To hold a valve knob at its setting, a lock ring is turned by hand below it. This piece sits between the two and must grip the knob without passing on any rotation. Zero is the lock ring's top face, 27.5 mm wide, when tight; slackened, it drops 1 mm. Inside stands a fixed neck with an M22 thread and two opposite slots, 4.2 mm wide, with floors 19 mm apart, open at +3.5 mm and closed at -1.3 mm. The knob offers six conical lands, 20° to the axis, 27.5 mm in diameter at +1.2 mm and narrowing upward to 24.2 mm. Tightening by hand lifts with about 59 N; the knob must then resist 0.3 N·m, and must come free when the ring is slackened. Acid fumes, up to 40 °C. Make 10,000 a year.

A flat washer pressed up with 59 N would hold only about 0.15 N·m at friction 0.2. A cone at 20° to the axis multiplies the normal force, though friction along the cone takes a share, since the knob stands still while the ring is pressed in: 59 / (sin 20° + 0.2 cos 20°) = 111 N. On a 26 mm mean diameter that gives 0.29 N·m, just short of the 0.3 N·m needed. The ring's cone is therefore at 15°. The normal force is then 131 N and the grip, on a 26.5 mm mean diameter, 0.35 N·m. The angle is still above the friction angle of about 11°, so the cone lets go when the ring drops. The knob's designer is asked to change the six lands to 15° too, still 27.5 mm in diameter at +1.2 mm. Lands left at 20° would catch the ring's top edge about 1 mm too low, which uses up the whole drop, and the knob would not come free.

The ring has a 22.3 mm bore to clear the thread, a flat foot 27.5 mm wide on the lock ring, and its cone from 1.2 to 5 mm up. Two tabs, 4 mm wide and 3 mm high, reach inward to 19.3 mm apart. They slide in the neck's slots with 0.2 mm of side play, and in the slackened position still clear the slots' lower ends.

PVDF keeps the tabs stiff in the fumes. The shape draws straight from a mould, tabs included.

CAD program (build123d, mm):

```python
"""Brake ring, drawn at its height in the valve: the brief's zero, the lock ring's top face, is at Z = 70."""

from math import radians, tan
from build123d import *

PLAY = 0.3
NECK_D = 23
NECK_THREAD = 22
LOCK_D = 27.5
LOCK_TOP = 70
BRAKE_Z, BRAKE_TOP, BRAKE_ANGLE, TAB_SPAN = 71.2, 75, 15, 19.3  # the knob's lands need the same angle
BRAKE_SLOPE = 2 * tan(radians(BRAKE_ANGLE))
KEY_W = 4


def section(*points):
    """Half section of a round piece, from (diameter, height) or (diameter, height, corner radius)."""
    face = Face(Wire.make_polygon([(d / 2, 0, z) for d, z, *_ in points]))
    for d, z, radius in (point for point in points if len(point) == 3):
        face = face.fillet_2d(radius, face.vertices().sort_by_distance((d / 2, 0, z))[:1])
    return face


with BuildPart() as ring:
    revolve(section((NECK_THREAD + PLAY, LOCK_TOP), (LOCK_D, LOCK_TOP), (LOCK_D, BRAKE_Z),
                    (LOCK_D - BRAKE_SLOPE * (BRAKE_TOP - BRAKE_Z), BRAKE_TOP), (NECK_THREAD + PLAY + 0.1, BRAKE_TOP)))
    with BuildSketch(Plane.XY.offset(LOCK_TOP)):  # two tabs
        Rectangle(KEY_W, NECK_D)
        Rectangle(NECK_D, TAB_SPAN, mode=Mode.SUBTRACT)
    extrude(amount=3)

result = ring.part
```
